- Joins a 12 mm thick track sprocket to its shaft. Peak torque is 940 N m, with 1,200 N m for a moment, in both directions.
- z runs outward along the shaft from the shaft's 45 mm shoulder, on which the part stands.
- Shaft seat: 38 mm, with a parallel key 10 x 8 from z 5 to z 95, standing 3 mm out of the shaft.
- At z 101.5 the inner ring of a roller bearing (ring outside 50 mm) is clamped against the part. It must not touch the bearing's outer ring.
- Sprocket: inner face at z 46, centre hole 60.3 mm, six 11 mm holes on a 78 mm circle; its screws come from outside.
- Plastic drums with 126 mm bores surround it on both sides.
- Damp and dust. Yearly need: 100.

The part is a flanged sleeve, 101.5 mm long, so that it also passes the end clamping force from the bearing to the shaft's shoulder. I turn it from C45, because the key presses hard on its flank: 2 x 940,000 / 38 / (3 x 80) = 206 MPa.

The body is 60 mm across and centres the sprocket. The flange, 98 mm by 14 mm, ends at z 46 and has six M10 threads. At peak each screw carries 940 / 0.039 / 6 = 4.0 kN if friction is ignored.

The keyway is broached right through, 10 mm wide and 3.3 deep, and leaves 7.1 mm of wall at its corners. Over the last 6 mm the outside drops to 48 mm, so that only the bearing's inner ring is touched. Just 1.1 mm remains over the keyway's corners there, and 0.35 mm at the chamfered end face, but the key ends before it. The broach goes in at this end, so that it doesn't tear the thin edge out. The bore is ground after turning, and the piece is blackened.

The part in CadQuery (millimetres):

```python
"""Sprocket hub."""

import cadquery as cq

LEAD = 0.8  # lead-in chamfer on turned edges
WINDOW_Y = 248
CARRIER_Y = 330
BEARING_22207 = (35, 72, 28)
SPROCKET_T = 12
SPROCKET_Y0 = WINDOW_Y - SPROCKET_T / 2
HOUSING_LIP_T = 3.5
END_FLOAT = 1  # gap between each bearing and the lip of its housing
HUB_BORE = 38
COLLAR_D = 45
HUB_Y0 = 196
SHAFT_WASHER_Y = CARRIER_Y - HOUSING_LIP_T - END_FLOAT
OUTER_BEARING_Y = SHAFT_WASHER_Y - BEARING_22207[2]
KEY_W = 10
KEY_WAY = 3.3
HUB_D, HUB_FLANGE_D, HUB_FLANGE_T, HUB_PCD, HUB_BOLTS, HUB_NOSE = 60, 98, 14, 78, 6, 6
HUB_L, HUB_FACE = OUTER_BEARING_Y - HUB_Y0, SPROCKET_Y0 - HUB_Y0
HUB_OUTSIDE = [(HUB_D, HUB_FACE - HUB_FLANGE_T), (HUB_FLANGE_D, HUB_FACE), (HUB_D, HUB_L - HUB_NOSE), (COLLAR_D + 3, HUB_L)]
HUB_INSIDE = [(HUB_BORE, HUB_L)]


def contour(steps, inside=False):
    """Radius and z along a stepped outside or bore, with a lead-in on each free edge."""
    way, points, start = -1 if inside else 1, [], 0
    for k, (d, end) in enumerate(steps):
        before, after = (not 0 <= n < len(steps) or way * (d - steps[n][0]) > 4 * LEAD for n in (k - 1, k + 1))
        points += [(d / 2 - way * LEAD, start), (d / 2, start + LEAD)] if before else [(d / 2, start)]
        points += [(d / 2, end - LEAD), (d / 2 - way * LEAD, end)] if after else [(d / 2, end)]
        start = end
    return points


def turned(outside, inside):
    profile = contour(outside) + contour(inside, True)[::-1]
    return cq.Workplane("XZ").polyline(profile).close().revolve(360, (0, 0), (0, 1))


def keyway(bore, length):
    return cq.Workplane("XY").box(bore / 2 + KEY_WAY, KEY_W, length, centered=(False, True, False))


hub = (
    turned(HUB_OUTSIDE, HUB_INSIDE)
    .cut(keyway(HUB_BORE, HUB_L))
    .copyWorkplane(cq.Workplane("XY", origin=(0, 0, HUB_FACE)))
    .polarArray(HUB_PCD / 2, 0, 360, HUB_BOLTS)
    .hole(10)
)

result = hub
```
